A hand trigger made of 3 mm C45 steel is pulled back by a small tension spring, and this post holds the spring's hook. It stands in a reamed 4 mm hole in the trigger. The spring has 0.6 mm wire and a 5 mm outside diameter, and it pulls at right angles to the post, 7.5 mm above the trigger's upper face, with up to 11 N. The hook must not ride up or down as the trigger swings by 4°. A fixed housing passes 14 mm above the trigger's upper face. The machine shakes, so the post must stay put. The yearly need is 3,000.

This is a small lathe part, turned from 11SMnPb30 bar and blackened. It is 14.5 mm long, so it stands 11.5 mm out of the trigger and clears the housing by 2.5 mm.

The body is 4.03 mm across. It is pressed into the 4 mm hole, with a chamfered end to start it.

A neck 3 mm across and 6 mm long is centred on the spring's line. Its shoulder below and the 1 mm head above keep the hook on it.

The pull bends the post with 11 × 7.5 = 83 N·mm at the trigger's face, about 13 MPa. The neck's lower end, 3 mm from the hook, sees about the same, so neither needs to be thicker.

The part in OpenSCAD (millimetres):

```openscad
// Spring post.
//
// z = 0 is its lower end, flush with the trigger's underside; the trigger's upper face is at z = 3.
// The constants are taken from the whole machine; neck is the height of the spring's line in the post.

$fn = 96;

TRIGGER_Z = 225;
TRIGGER_DROP = 10;
POST_Z = 225.5;

neck = POST_Z - TRIGGER_Z + TRIGGER_DROP;

// corners (r, z), turned about the z axis
rotate_extrude()
    polygon([
        [0, 0],
        [1.7, 0],
        [2.015, 0.5],
        [2.015, neck - 3],
        [1.5, neck - 3],
        [1.5, neck + 3],
        [2.015, neck + 3],
        [2.015, neck + 4],
        [0, neck + 4],
    ]);
```
